Design the hollow motor shaft of a robot joint. Heights start at the front bearing's motor-side face and rise toward the brake.
- Bearings 25 x 37 x 7 at -7 to 0 and 27 to 34, with inner rings 28.8 mm outside, seated tight and so bought with C3 clearance.
- Magnet ring: 40 mm bore, from 4 to 26, bonded.
- Wave generator: 24 mm bore with a flat 11.4 mm off the axis, from -22 to -13, bonded and backed by a 1.2 mm snap ring.
- Brake washers and encoder ring: the same bore and flat, from 37 to 44.5, pressed with 190 N against a step below and a 1.2 mm snap ring above.
- Grease seals run on 25 mm at -12 to -8, and on 20 mm at about -29. The tail must end above -33.5.
- A 16 mm tube that turns separately passes through the whole shaft.

It runs at 3,000 rpm with up to 1.65 N m, and 800 are needed a year.

The tube inside and the bearings outside settle most diameters. A 17 mm bore clears the tube by 0.5 mm all round and still leaves 1.5 mm of wall at the 20 mm tail. Torque is no issue: beside the wave generator's flat, 1.65 N m makes about 1 MPa of shear.

The shaft is C45, turned, with milled flats. Hardening gives the seal lips a surface that they don't wear, and grinding brings the journals to 25.012 mm for a tight seat.

Diameters step down toward both ends, so each piece slides over what lies before its seat. The noses for wave generator and brake are 23.97 mm, which leaves the wave generator 0.03 mm for retaining compound. The step up to the rear journal takes the brake spring's 190 N.

The magnet seat is 39.95 mm, also for glue, with a 1.5 mm collar that sets the ring's height. Bearing shoulders are 28.4 mm, just under the inner rings' outside, so they clear the outer rings. Overall length is 78.5 mm.

The part in build123d (millimetres):

```python
"""Large rotor shaft. Its z counts from the joint's origin: the brief's zero, the front bearing's motor-side face, lies at z = -15."""

import math
from collections import namedtuple
from dataclasses import dataclass
from build123d import *

FIT = 0.015
BOND = 0.025
TIGHT = 0.006
LEAD = 0.5  # lead-in of bores and spigots
SEAM_GAP = 1
BAND_GROOVE = 1.2
BAND_STRETCH = 1
MAGNET_OVER = 2
LEAD_NOTCH = 7
TAIL_IN_SEAL = 3
CLIP_T = 1.2
CLIP_GROOVE = 1.3
CLIP_DEPTH = 0.3
CLIP_LAND = 1.3
POST_ROOM = 5
REAR_BEARING_TOP = 4
SLIP_Z = 7
INCREMENTAL_TOP = 14.5
TUBE_STEP = 0.5
SHAFT_TOP = INCREMENTAL_TOP + CLIP_T + CLIP_LAND
PIN_WAIST_D = 3
STAR_ROOM = 0.5


@dataclass(frozen=True)
class Module:
    """A joint module. Its z runs from the output to the cap, its x out of the side port, and they cross at its origin."""
    name: str
    r: float  # barrel
    front: float  # output end of the housing
    port: float  # end of the side port
    rim: float  # slanted cap seam, at the axis
    rise: float  # and how much higher it lies at the port
    top: float  # cap
    edge: float  # radius round the cap's top
    facets: tuple  # flats on the cap's edge
    posts: tuple  # standoff columns and cap screws
    post_r: float
    seat_r: float  # from here on: the port's socket
    seat_depth: float
    band_w: float
    seam_screw: tuple  # thread, length
    screws: int  # in each ring of screws
    cavity_r: float  # cable room in the port
    cavity_x: float
    gear: int  # strain wave size
    gear_r: float
    gear_flange: float
    gear_body_r: float
    gear_bolt_r: float
    gear_screw: int
    output_r: float
    output_bolt_r: float
    output_screw: tuple
    spline_r: float
    spline_w: float
    seal: tuple  # outside, width
    tail_seal: tuple  # bore, outside, width
    bearing: tuple  # number, bore, outside, width, inner ring's outside
    preload: tuple  # wave washer: waves, newtons
    slip: tuple  # the brake star's wave spring: thickness, newtons
    floor: float  # of the motor's room
    stator_r: float
    stack: float
    winding: float
    stator_bore_r: float
    magnet_bore_r: float
    deck: float
    tube_r: float
    tube_bore_r: float
    brake_at: float
    leads_at: float
    encoder_at: float
    phase_wire: float  # diameter
    motor: tuple  # N m, A, rpm
    torque: tuple  # continuous and peak, at the joint
    amps: float  # at the continuous torque

    slant = property(lambda m: math.degrees(math.atan2(m.rise, m.r)))
    seam = property(lambda m: Plane(Pos(0, 0, m.rim) * Rot(0, -m.slant, 0)))
    mouth = property(lambda m: Pos(m.port, 0, 0) * Rot(0, 90, 0))
    groove_r = property(lambda m: m.r - BAND_GROOVE)
    band_r = property(lambda m: m.groove_r - BAND_STRETCH)
    star_r = property(lambda m: m.pin_r - PIN_WAIST_D / 2 - STAR_ROOM)
    chamber_r = property(lambda m: m.post_r + POST_ROOM)
    gear_seat = property(lambda m: m.front + m.gear_flange + 0.5)
    output_z = property(lambda m: m.front - SEAM_GAP / 2)
    flange_z = property(lambda m: m.front - SEAM_GAP - m.seat_depth)
    flange_grip = property(lambda m: m.output_z - m.flange_z - m.output_screw[0] - 0.5)
    hub_r = property(lambda m: m.tail_seal[1] / 2 + 2)
    tail_r = property(lambda m: m.tail_seal[0] / 2)
    tail_end = property(lambda m: m.gear_seat - TAIL_IN_SEAL)
    tail_seal_z = property(lambda m: m.gear_seat - m.tail_seal[2])
    shaft_r = property(lambda m: m.bearing[1] / 2)
    journal_r = property(lambda m: m.shaft_r + TIGHT)
    nose_r = property(lambda m: m.shaft_r - 0.5)
    flat = property(lambda m: m.nose_r - 0.6)
    bearing_r = property(lambda m: m.bearing[2] / 2)
    front_bearing = property(lambda m: m.floor - m.bearing[3])
    rear_bearing = property(lambda m: m.deck + REAR_BEARING_TOP - m.bearing[3])
    web = property(lambda m: m.front_bearing - m.seal[1] - 1.5)
    gear_back = property(lambda m: m.web - 0.5)
    wave_z = property(lambda m: m.gear_back - m.spline_w)
    nose_end = property(lambda m: m.wave_z - CLIP_GROOVE - CLIP_LAND)
    case_ring_r = property(lambda m: m.gear_body_r - 3)
    stack_z = property(lambda m: m.floor + 1 + m.winding)
    pin_r = property(lambda m: m.stator_r + 1)
    riser_r = property(lambda m: m.pin_r + 0.5 + LEAD_NOTCH / 2)
    board_r = property(lambda m: m.chamber_r - 0.5)
    board_flat = property(lambda m: m.cavity_x - 1.5)
    ring_seat_r = property(lambda m: m.tube_r - TUBE_STEP)
    tie_r = property(lambda m: m.ring_seat_r + 5.5)
    spider_hub = property(lambda m: m.tie_r + 4.5)
    incremental_x = property(lambda m: -m.nose_r - 4.5)
    reader_r = property(lambda m: m.ring_seat_r + 6)


LARGE = Module(
    "Large", r=48.5, front=-59, port=70, rim=44.5, rise=8.5, top=67, edge=6, facets=(180,), posts=(45, 135, 225, 315), post_r=40,
    seat_r=42.5, seat_depth=12, band_w=15, seam_screw=(4, 12), screws=8, cavity_r=33, cavity_x=39,
    gear=20, gear_r=45, gear_flange=15, gear_body_r=36, gear_bolt_r=41, gear_screw=20, output_r=31, output_bolt_r=23, output_screw=(4, 16),
    spline_r=25.5, spline_w=9, seal=(32, 4), tail_seal=(20, 26, 4), bearing=(6805, 25, 37, 7, 28.8), preload=(5, 150), slip=(0.6, 190),
    floor=-15, stator_r=35, stack=18, winding=5, stator_bore_r=25.5, magnet_bore_r=20, deck=15, tube_r=8, tube_bore_r=6.5,
    brake_at=90, leads_at=270, encoder_at=195, phase_wire=1.8, motor=(1.25, 10.3, 3000), torque=(63, 107), amps=8)
Arc = namedtuple("Arc", "r z radius")  # in an outline: an arc from the corner before; a positive radius turns clockwise


def corners(outline):
    """The outline with each corner (r, z, chamfer) replaced by the two ends of its chamfer."""
    out = []
    for i, p in enumerate(outline):
        if len(p) == 2 or isinstance(p, Arc):
            out.append(p)
            continue
        for q in (outline[i - 1], outline[(i + 1) % len(outline)]):
            share = p[2] / math.dist(p[:2], q[:2])
            out.append((p[0] + (q[0] - p[0]) * share, p[1] + (q[1] - p[1]) * share))
    return out


def section(outline, plane=Plane.XZ):
    """A closed sketch through the corners of an outline."""
    points = corners(outline)
    with BuildSketch(plane) as sketch:
        with BuildLine():
            for a, b in zip(points, points[1:] + points[:1]):
                RadiusArc(a[:2], b[:2], b.radius) if isinstance(b, Arc) else Line(a[:2], b[:2])
        make_face()
    return sketch.sketch


def ring(inner, outer, low, high):
    return section([(inner, low), (outer, low), (outer, high), (inner, high)])


def cut_grooves(grooves):
    for root, low, high in grooves:
        revolve(ring(root, root + 2, low, high), Axis.Z, mode=Mode.SUBTRACT)


def rotor_shaft_outline(m):
    """From the tail seal: wave generator, seal and front bearing, magnet seat, rear bearing, brake star and encoder ring."""
    high, magnet = m.deck + SHAFT_TOP, m.stack_z - MAGNET_OVER
    nose, shoulder, seat, bore = m.nose_r - FIT, m.bearing[4] / 2 - 0.2, m.magnet_bore_r - BOND, m.tube_r + 0.5
    magnet_end = magnet + m.stack + 2 * MAGNET_OVER
    return [(m.tail_r - 0.4, m.tail_end), (m.tail_r, m.tail_end + 1), (m.tail_r, m.nose_end), (nose, m.nose_end, 0.3), (nose, m.gear_back),
            (m.journal_r, m.gear_back, 0.2), (m.journal_r, m.floor), (shoulder, m.floor),
            (shoulder, magnet - 1.5), (seat + 1.5, magnet - 1.5), (seat + 1.5, magnet), (seat, magnet), (seat, magnet_end, LEAD),
            (shoulder, magnet_end), (shoulder, m.rear_bearing), (m.journal_r, m.rear_bearing), (m.journal_r, m.deck + SLIP_Z, 0.2),
            (nose, m.deck + SLIP_Z), (nose, high, 0.3), (bore, high), (bore, m.tail_end)]


def clip_grooves(m):
    """Root radius and flanks of the snap ring grooves under the wave generator and over the incremental ring."""
    return [(m.nose_r - CLIP_DEPTH, top - CLIP_GROOVE, top) for top in (m.wave_z, m.deck + INCREMENTAL_TOP + CLIP_T)]


def shaft_flats(m):
    """Start and length of the driving flats for the wave generator, and for friction washers and incremental ring."""
    return (m.nose_end, m.gear_back - m.nose_end), (m.deck + SLIP_Z, SHAFT_TOP - SLIP_Z)


m = LARGE

with BuildPart() as part:
    revolve(section(rotor_shaft_outline(m)), Axis.Z)
    cut_grooves(clip_grooves(m))
    for z, length in shaft_flats(m):
        with Locations((m.flat - FIT, 0, z)):
            Box(2, 2 * m.nose_r, length, align=(Align.MIN, Align.CENTER, Align.MIN), mode=Mode.SUBTRACT)

result = part.part
```
